A transfer chamber and an inner door frame are clamped on opposite sides of an acrylic wall. One of these gaskets seals each side.

Measured from the centre of the doorway:
- Both frames have flat faces, 260 x 320 mm outside and 220 x 280 mm inside.
- Eight M4 screws pass through, at (±121.5, ±70) and (±45, ±151.5) mm. On one side of the wall they have nut heads 9 mm across, on the other spacers 8 mm across.
- These hard parts fix the gasket's space at 2 mm.
- The wall must not be stressed: at most 200 N a screw.
- Seal 1 mbar of nitrogen or argon, from -20 to +70 °C.
- Nothing may project into the doorway.
- 400 a year.

Acrylic cracks under hard local pressure, so I choose soft closed-cell EPDM sponge, 3 mm thick. In its 2 mm space it is squeezed by a third and presses with about 50 kPa. Over 21,090 mm² that makes 1055 N, or 132 N for each of the eight screws.

The ring copies the frame faces, 260 x 320 mm outside and 220 x 280 mm inside, for the widest seal that stays out of the doorway. Its outer corners have a 1.5 mm radius.

Eight 9 mm holes clear the larger nut heads as well as the spacers, so one gasket serves both sides of the wall. They leave 4 mm of sponge toward the outside and 7 mm toward the doorway, enough for the die to cut without tearing. The shape is symmetrical and can be fitted either way round. A steel-rule die cuts the whole outline in one stroke from sheet.

The part in OpenSCAD (millimetres):

```openscad
// Chamber gasket.

$fn = 96;

CORE = 20;
EDGE_R = 1.5;
SPONGE_T = 3;
CH_D = 260;
CH_H = 320;
MOUNTS_UP = [-70, 70];
MOUNTS_ACROSS = [-45, 45];
MOUNT_LINE = 8.5;
NUT_HEAD = 9;
MOUNTS = concat(
    [for (side = [-1, 1], z = MOUNTS_UP) [side * (CH_D / 2 - MOUNT_LINE), z]],
    [for (side = [-1, 1], y = MOUNTS_ACROSS) [y, side * (CH_H / 2 - MOUNT_LINE)]]
);
HATCH_BAY = [CH_D - 2 * CORE, CH_H - 2 * CORE];

module rounded_rectangle(width, height, r) {
    offset(r = r)
        square([width - 2 * r, height - 2 * r], center = true);
}

linear_extrude(height = SPONGE_T, center = true)
    difference() {
        rounded_rectangle(CH_D, CH_H, EDGE_R);
        square(HATCH_BAY, center = true);
        for (p = MOUNTS)
            translate(p)
                circle(d = NUT_HEAD);
    }
```
